- A robot's probe unit hangs on two of these, one above the other; this part holds the locating pins.
- Datum: the face of the two posts that it is fixed to, y = 0; middle between them, x = 0.
- Posts: 30 mm wide, centres at x = ±52.5, each with an 8 mm slot for M6 nuts.
- Probe unit: its back is 24 mm from the posts. Its hanger comes down from above onto two upright 6 mm pins at x = ±40 and an M6 hand screw at x = 0, all 12 mm from the posts.
- The pins have a press seat 14 mm long and 6.03 mm thick. In some places an M6 screw enters at x = 0 from below.
- Load: up to 150 N sideways on each pin, at most 11 mm above the part; 60 N of weight.
- Outdoors, salt.
- 30 a year.

The pins decide how well the unit repeats its place, so their holes must be square to the top, parallel to the posts' face and true in pitch. I mill the part from 6061 bar and ream both 6 mm holes, with a small lead-in on top for pressing.

The height is 14 mm, the full length of the pins' press seat. At 150 N and 11 mm, a pin brings about 1.7 N·m into it. The depth is 22 mm, which leaves 2 mm to the unit's back. The length of 135 mm ends flush with the posts.

Two M6 screws go in from the front, in counterbores 8 mm deep, so their heads lie 2 mm under the face and the unit can't catch on them. The middle hole is threaded right through. One part then takes the hand screw from above or a brace's screw from below, and all thirty a year are alike. Anodising follows, with both reamed holes plugged: a layer of 0.015 mm would narrow them by as much, and tighten the pins' press fit of 0.03 mm by half.

The model, in build123d:

```python
"""Rack ledge."""

from build123d import *

CLEAR = {3: 3.4, 4: 4.5, 5: 5.5, 6: 6.6, 8: 9, 10: 11}
CAP_BORE = {3: 6, 4: 8, 5: 9.5, 6: 11, 8: 14}
LEAD_IN = 0.5
RACK_LEDGE_L = 135
LEDGE_D = 22
LEDGE_H = 14
LEDGE_R = 4
PIN_X = 40
PIN_D = 6
HANG_GAP = 24
UPRIGHT_X = 52.5
RACK_LEDGE_BORE = 8
DOWN = (Align.CENTER, Align.CENTER, Align.MAX)
PX = (1, 0, 0)
PY = (0, 1, 0)
NY = (0, -1, 0)
PZ = (0, 0, 1)


def at(x, y, z, axis=PZ, along=None):
    """A place whose z is the axis, and whose x is along."""
    return Plane((x, y, z), along or (PY if axis[0] else PX), axis).location


def lead_in(d):
    Cone(d / 2, d / 2 + LEAD_IN, LEAD_IN, align=DOWN, mode=Mode.SUBTRACT)


PIN_REACH = HANG_GAP / 2


def coupling_bar(length, height, screw, screw_x, bore_deep):
    """A ledge or hanger: it seats at y = 0 and stands out toward -y."""
    with BuildPart() as bar:
        with BuildSketch() as plan:
            Rectangle(length, LEDGE_D, align=(Align.CENTER, Align.MAX))
            fillet(plan.vertices().group_by(Axis.Y)[0], LEDGE_R)
        extrude(amount=height)
        with Locations(*[at(x, -LEDGE_D, height / 2, NY) for x in (-screw_x, screw_x)]):
            CounterBoreHole(CLEAR[screw] / 2, CAP_BORE[screw] / 2, bore_deep)
    return bar.part


length = RACK_LEDGE_L
screw = 6
screw_x = UPRIGHT_X
bore_deep = RACK_LEDGE_BORE

with BuildPart() as ledge:
    add(coupling_bar(length, LEDGE_H, screw, screw_x, bore_deep))
    with Locations((0, -PIN_REACH, LEDGE_H)):
        Hole(3)
        with GridLocations(2 * PIN_X, 0, 2, 1):
            Hole(PIN_D / 2)
            lead_in(PIN_D)

result = ledge.part
```
